This conductor collects current inside a glass solar laminate and brings it out to two junction boxes. Sizes are from the cells' mid-plane and the centre of the first lead hole.

- Lead holes: 10 mm, at 0 and 367 mm. Each also passes a second conductor, on the side away from this one.
- Room in the laminate: 0.5 mm either side of the mid-plane, in a strip 13 mm wide between live cells.
- Cell wires, 0.25 mm thick, reach in from both sides to 0.2 mm from the strip's centreline. Their rear sides lie 0.07 mm in front of the mid-plane, and they are soldered on.
- Each box has a copper terminal, its top 8.5 mm behind the mid-plane. Its edge is 3.2 mm from the hole's centre, on the side facing the other hole. The conductor is soldered on top.
- Current: 13.5 A, at worst 18 A.
- Quantity: 2,000,000 a year.

The current must cross a space only 1 mm thick, so the conductor is a flat copper strip, 6 x 0.4 mm, tinned for soldering. At 18 A that is 7.5 A/mm², acceptable because the glass cools its whole length. Its rear face comes 0.33 mm behind the mid-plane, inside the 0.5 mm allowed. The 6 mm width gives the wires 2.8 mm of lap from each side and leaves 3.5 mm to the cells.

The strip is bent from straight stock. A tail rises at each end, 2 mm off the hole's centre, which leaves the other half of the hole to the second conductor. The corners of the tail clear the hole by about 1.3 mm. After the box is placed, each tail folds over the terminal, toward the other hole, and laps it by 7.8 mm for the solder. The bends have a 0.6 mm inside radius, one and a half thicknesses, which soft copper takes without cracking.

The part in build123d (millimetres):

```python
"""Inner ribbon."""

from build123d import *

GLASS_T, FILM_T = 2, 0.5
GLASS_FACE = FILM_T + GLASS_T
COLUMNS = 6
CELL_W = 182
CELL_T = 0.14
STRING_GAP = 1.5
COLUMN_PITCH = CELL_W + STRING_GAP
COLUMN_X = [(c - (COLUMNS - 1) / 2) * COLUMN_PITCH for c in range(COLUMNS)]
GAP_X = [x + COLUMN_PITCH / 2 for x in COLUMN_X[:-1]]
BOX_X = GAP_X[::2]
RIBBON_W = 6
RIBBON_T = 0.4
RIBBON_R = 0.8
TAIL_X = 2
TAIL_FOLD = 9
RIBBON_Z = (RIBBON_T - CELL_T) / 2  # all wires end on the ribbons' front faces
BED_T = 0.8
BOX_Z = GLASS_FACE + BED_T
SEAT_Z = 4.4
TERMINAL_T = 0.8
TERMINAL_TOP = SEAT_Z + TERMINAL_T
FOLD_Z = BOX_Z + TERMINAL_TOP + RIBBON_T / 2


def tail(hole_x, side, folded):
    """Path of (x, z) from a ribbon's tip on its terminal down through the lead hole."""
    x = hole_x + side * TAIL_X
    tip = [(x + side * TAIL_FOLD, FOLD_Z), (x, FOLD_Z)] if folded else [(x, FOLD_Z + TAIL_FOLD - RIBBON_R / 2)]
    return tip + [(x, RIBBON_Z)]


def inner_path(folded):
    return tail(0, 1, folded) + tail(BOX_X[-1], -1, folded)[::-1]


folded = True
path = inner_path(folded)

with BuildPart() as strip:
    with BuildLine(Plane.XZ) as middle:
        FilletPolyline(*path, radius=RIBBON_R)
    with BuildSketch(Plane(middle.wire() @ 0, x_dir=(0, 1, 0), z_dir=middle.wire() % 0)):
        Rectangle(RIBBON_W, RIBBON_T)
    sweep()

result = strip.part
```
